Along a robot's lower arm and under its shoulder runs a cable harness in a round sleeve, 40 mm across, which has to be held down at three places while the arm swings at up to 170°/s; the whole harness weighs about 5 kg. Every place is a flat steel surface with two holes or threads for M5, 62 mm apart and square to the sleeve, with the sleeve lying on the surface midway between them. The holder must not cut the sleeve, must come off with ordinary keys when the harness is changed in a wet machine cell, and is needed 1,500 times a year.

A strap over the sleeve holds it without any shaped base, because the sleeve already lies on a flat surface. The saddle is a 20 mm wide strip of 2 mm mild steel, laser-cut, its feet bent and its bow rolled.

Inside it is 40 mm wide and 40 mm high, with a 20 mm radius over the top, so it follows the sleeve round its upper half. The legs then drop straight to the surface.

Each foot has a 5.5 mm hole 31 mm from the middle. The feet bend with a 2 mm inside radius and are flat from 24 mm outward, which leaves 2.4 mm between the bend and the corners of an M5 nut. Overall it is 78 mm long. Tumbling takes off the laser's burr before painting, since the strip's edges touch the sleeve.

CAD program (CadQuery, mm):

```python
"""Saddle."""

import cadquery as cq

CLEAR = {5: 5.5}
SLEEVE_D, SADDLE_T, SADDLE_SCREWS = 40, 2, 31
SADDLE_R = SLEEVE_D / 2
END, WIDTH, BEND = 39, 20, 2

outer = SADDLE_R + SADDLE_T
foot = outer + BEND  # where the flat of each foot begins
rise = SADDLE_T + BEND  # where the straight of each leg begins

piece = (
    cq.Workplane("XZ")
    # underside
    .moveTo(-END, 0)
    .lineTo(-foot, 0)
    .tangentArcPoint((-SADDLE_R, rise), relative=False)
    .lineTo(-SADDLE_R, SADDLE_R)
    .threePointArc((0, SLEEVE_D), (SADDLE_R, SADDLE_R))
    .lineTo(SADDLE_R, rise)
    .tangentArcPoint((foot, 0), relative=False)
    .lineTo(END, 0)
    # upper side
    .lineTo(END, SADDLE_T)
    .lineTo(foot, SADDLE_T)
    .tangentArcPoint((outer, rise), relative=False)
    .lineTo(outer, SADDLE_R)
    .threePointArc((0, SLEEVE_D + SADDLE_T), (-outer, SADDLE_R))
    .lineTo(-outer, rise)
    .tangentArcPoint((-foot, SADDLE_T), relative=False)
    .lineTo(-END, SADDLE_T)
    .close()
    .extrude(WIDTH / 2, both=True)
)

result = (
    piece.copyWorkplane(cq.Workplane("XY", origin=(0, 0, SADDLE_T)))
    .pushPoints([(-SADDLE_SCREWS, 0), (SADDLE_SCREWS, 0)])
    .hole(CLEAR[5], SADDLE_T)
)
```
